Design the floor and walls of a 52 kg benchtop machine, 200 a year, wired and serviced from below. Datum: underside, centreline, under the cabinet's front; x right, y rearward, z up.
- Deck, 400 wide, y −354 to 270, rests at z 70. M5 screws from above: x ±186, y −324, −187, −38, 50, 220. With it comes an air cylinder below, to x −190, y −312 to −282.
- Feet, M6 studs: x ±165, y −335 and 235.
- Button panel closes the front at y −385, leaning back 40° above z 33.
- Rear, y 270, z 35: mains inlet 32.5 x 24.5 at x 0, screws ±21; breaker 44.5 x 22.5 at x −70, screws ±27.
- Sides, z 36: flow controls, left y −320, −170, right y −250, −190, each with two 9 mm stubs 18 apart, M3 screws ±10 in z. Air union, 14 mm: right, y −120, z 38.
- Earth stud, M4, pressed into the floor: x 45, y 235.
- Hatch closes the floor from below, M4 screws: x ±100, y −340; x ±185, y −255, −105, 45, 195.

The tray carries the deck along its edges and leaves the floor open for hands. It is 1.5 mm steel DC01, laser-cut, bent and powder-coated, which needs no tooling at 200 a year.

The sides fold up from the floor and end in 24 mm inward flanges at z 70. The deck rests on these, and clinch nuts in them take its ten screws. A notch in the left flange lets the air cylinder pass as the deck comes down. The rear wall folds up separately and stops at 69.5, so it can't hold the deck off its flanges. The front of each side is cut to the button panel's 40° slope.

The floor has an opening 348 wide and 520 long. Its front corners are cut at 45°, which keeps every foot about 45 mm from the edge. On average a foot carries 52 x 9.81/4 = 128 N. Clinch nuts hold the feet, the hatch, the flow controls, the inlet and the breaker, because the thin sheet can't hold a thread. Edges are broken 0.2 mm for the hands that reach in.

The part in FreeCAD (millimetres):

```python
"""Base tray."""

import math
import FreeCAD as App
import Part
from FreeCAD import Vector

UP, DOWN, LEFT, RIGHT, BACK = (Vector(*v) for v in [(0, 0, 1), (0, 0, -1), (-1, 0, 0), (1, 0, 0), (0, 1, 0)])
SIDES = (-1, 1)


def both(size, middle=0):
    return middle - size, middle + size


def grid(x, y, z):
    """Every combination of the given coordinates."""
    xs, ys, zs = (v if isinstance(v, (tuple, list)) else (v,) for v in (x, y, z))
    return [(a, b, c) for a in xs for b in ys for c in zs]


CLINCH = {3: (4.2, 6.3, 1.5), 4: (5.4, 7.9, 2), 5: (6.4, 8.7, 2), 6: (8.7, 11, 4)}    # hole, body, height
WIDTH, SHEET, BEND_R, FLANGE = 400, 1.5, 1.5, 24
HALF, CORNER = WIDTH / 2, SHEET + BEND_R
EDGE_BREAK = 0.2                                # blanks too large to tumble are brushed on both faces before they are bent
BASE_H = 70
BASE_FRONT = -385
REAR = 270                                      # depth of the cabinet
KNEE, SLOPE, INSET = 33, 40, 0.5                # the button panel leans back from the knee
FEET = grid(both(165), (-335, 235), SHEET)
FLOW_Y = {-1: (-320, -170), 1: (-250, -190)}    # flow controls: two on the left and two on the right
FLOW_Z, FLOW_PORTS, FLOW_SCREWS = 36, 9, 10
FLOW_HOLES = {side: grid(side * (HALF - SHEET), FLOW_Y[side], both(FLOW_SCREWS, FLOW_Z)) for side in SIDES}
AIR_ENTRY = (HALF, -120, 38)
INLET_Z, INLET_CUT, INLET_SCREWS = 35, (32.5, 24.5), 21              # IEC 60320 C20 panel cut-out
BREAKER_X, BREAKER_CUT, BREAKER_SCREWS = -70, (44.5, 22.5), 27       # the main switch, beside the inlet
REAR_HOLES = grid(both(INLET_SCREWS) + both(BREAKER_SCREWS, BREAKER_X), REAR, INLET_Z)
BASE_EARTH = (45, 235, 0)
CYLINDER_NOTCH = (-192, (-314, -280))           # lets the air cylinder pass the flange
HATCH_OPENING = [(106, -330, 6), (174, -262, 6), (174, 190, 6)]       # right halves
HATCH_SCREWS = [(side * x, y, SHEET) for side in SIDES for x, y in [(100, -340), (185, -255), (185, -105), (185, 45), (185, 195)]]
DECK_FRONT = -354
EDGE_X = 186
DECK_SCREWS = grid(both(EDGE_X), (-324, -187, -38), 0)
INSIDE_HALF = HALF - SHEET
RAIL_Y = REAR / 2
RAIL_BOLTS = both(85)
RAIL_HOLES = grid(both(EDGE_X), [RAIL_Y + y for y in RAIL_BOLTS], 0)


def outline(points, radii):
    """A polygon; a radius other than 0 rounds its corner."""
    corners = []
    for k, (p, radius) in enumerate(zip(points, radii)):
        if radius:
            a = (points[k - 1] - p).normalize()
            b = (points[(k + 1) % len(points)] - p).normalize()
            half = a.getAngle(b) / 2
            trim = radius / math.tan(half)
            middle = p + (a + b).normalize() * (radius / math.sin(half) - radius)
            corners.append((p + a * trim, middle, p + b * trim))
        else:
            corners.append((p, None, p))
    edges = []
    for (start, middle, end), following in zip(corners, corners[1:] + corners[:1]):
        if middle is not None:
            edges.append(Part.Arc(start, middle, end).toShape())
        edges.append(Part.LineSegment(end, following[0]).toShape())
    return Part.Face(Part.Wire(edges))


def oblong(u, v, r=0):
    return [(a, b, r) for a, b in [(u[0], v[0]), (u[1], v[0]), (u[1], v[1]), (u[0], v[1])]]


def mirrored(half):
    """A symmetric outline from its right half."""
    return half + [(-c[0], *c[1:]) for c in reversed(half)]


def bent(path, t=SHEET, r=BEND_R):
    """The section of a sheet from the corners of its outer face; every bend turns left."""
    points = [Vector(p[0], p[1], 0) for p in path]
    normals = [UP.cross(b - a).normalize() for a, b in zip(points, points[1:])]
    mitres = [(a + b) * (1 / (1 + a.dot(b))) for a, b in zip(normals[:1] + normals, normals + normals[-1:])]
    inner = [p + m * t for p, m in zip(points, mitres)]
    corner = lambda k, p, radius: (p.x, p.y, radius) if 0 < k < len(points) - 1 else (p.x, p.y)
    return [corner(k, p, r + t) for k, p in enumerate(points)] + [corner(k, p, r) for k, p in enumerate(inner)][::-1]


def prism(axis, corners, span):
    """Extrudes an outline along x, y or z; a third number rounds its corner."""
    start = span[0]
    if axis == "x":
        points, way = [Vector(start, c[0], c[1]) for c in corners], RIGHT
    elif axis == "y":
        points, way = [Vector(c[0], start, c[1]) for c in corners], BACK
    else:
        points, way = [Vector(c[0], c[1], start) for c in corners], UP
    radii = [c[2] if len(c) > 2 else 0 for c in corners]
    return outline(points, radii).extrude(way * (span[1] - start))


def break_edges(sheet, size):
    """Breaks the edges of a bent sheet's outline and windows, on both faces; a size of 0 leaves them as the laser cuts them."""
    if not size:
        return sheet
    across = lambda edge: abs(edge.Length - SHEET) < 0.01
    cuts = [face for face in sheet.Faces if any(across(e) for e in face.Edges)]
    straight = [face for face in cuts if isinstance(face.Surface, Part.Plane)]
    flange_ends = [face for face in straight if any(isinstance(e.Curve, Part.Circle) for e in face.Edges)]
    meet = lambda a, b: not a.isSame(b) and any(e.isSame(f) for e in a.Edges for f in b.Edges)
    # flange ends that meet in a corner, and lands under two thicknesses long, are brushed too, but drawn square
    square = [a for a in flange_ends if any(meet(a, b) for b in flange_ends)] + [f for f in straight if f.Area < 2 * SHEET ** 2]
    edges = [e for face in cuts if not any(face.isSame(s) for s in square)
             for e in face.Edges if not across(e) and len(e.Vertexes) == 2]
    return sheet.makeChamfer(size, edges)


def drill(points, face, d, depth):
    return [Part.makeCylinder(d / 2, depth, Vector(*p), face * -1) for p in points]


def moved(points, x=0, y=0, z=0):
    return [(p[0] + x, p[1] + y, p[2] + z) for p in points]


tray = prism("y", bent([(FLANGE - HALF, BASE_H), (-HALF, BASE_H), (-HALF, 0), (HALF, 0), (HALF, BASE_H), (HALF - FLANGE, BASE_H)]),
             (BASE_FRONT, REAR - CORNER))
back = prism("x", bent([(REAR - FLANGE, 0), (REAR, 0), (REAR, BASE_H - INSET)]), both(HALF - CORNER))
tray = tray.fuse(back).removeSplitter()

top = BASE_H - CORNER
slope = prism("x", [(BASE_FRONT, KNEE), (BASE_FRONT + (top - KNEE) * math.tan(math.radians(SLOPE)), top), (DECK_FRONT, top),
                    (DECK_FRONT, BASE_H), (BASE_FRONT, BASE_H)], both(HALF))
tray = tray.cut(slope).removeSplitter()

openings = drill(moved(DECK_SCREWS + RAIL_HOLES, z=BASE_H), UP, CLINCH[5][0], SHEET)
openings += drill(FEET, UP, CLINCH[6][0], SHEET)
notch_x, notch_y = CYLINDER_NOTCH
openings.append(Part.makeBox(-notch_x, notch_y[1] - notch_y[0], SHEET, Vector(notch_x, notch_y[0], BASE_H - SHEET)))
openings.append(prism("z", mirrored(HATCH_OPENING), (0, SHEET)))
openings += drill(HATCH_SCREWS, UP, CLINCH[4][0], SHEET)
openings += drill([BASE_EARTH], DOWN, 4, SHEET)
for side in SIDES:
    openings += drill(FLOW_HOLES[side], LEFT * side, CLINCH[3][0], SHEET)
    openings += drill([p for y in FLOW_Y[side] for p in grid(side * HALF, both(FLOW_PORTS, y), FLOW_Z)], RIGHT * side, 10, SHEET)
openings += drill([AIR_ENTRY], RIGHT, 14.3, SHEET)
for x, (width, height) in [(0, INLET_CUT), (BREAKER_X, BREAKER_CUT)]:
    openings.append(prism("y", oblong(both(width / 2, x), both(height / 2, INLET_Z), 1), (REAR - SHEET, REAR)))
openings += drill(REAR_HOLES, BACK, CLINCH[3][0], SHEET)
tray = tray.cut(openings).removeSplitter().Solids[0]

tray = break_edges(tray, EDGE_BREAK)
if EDGE_BREAK:                                  # the upright edges of the open rear corners
    uprights = (grid(both(HALF) + both(INSIDE_HALF), REAR - CORNER, 0)
                + grid(both(HALF - CORNER), (REAR - SHEET, REAR), 0))
    tray = tray.cut([prism("z", [(x - EDGE_BREAK, y), (x, y - EDGE_BREAK), (x + EDGE_BREAK, y), (x, y + EDGE_BREAK)],
                           (CORNER, BASE_H - CORNER)) for x, y, z in uprights])

result = tray
Part.show(result)
```
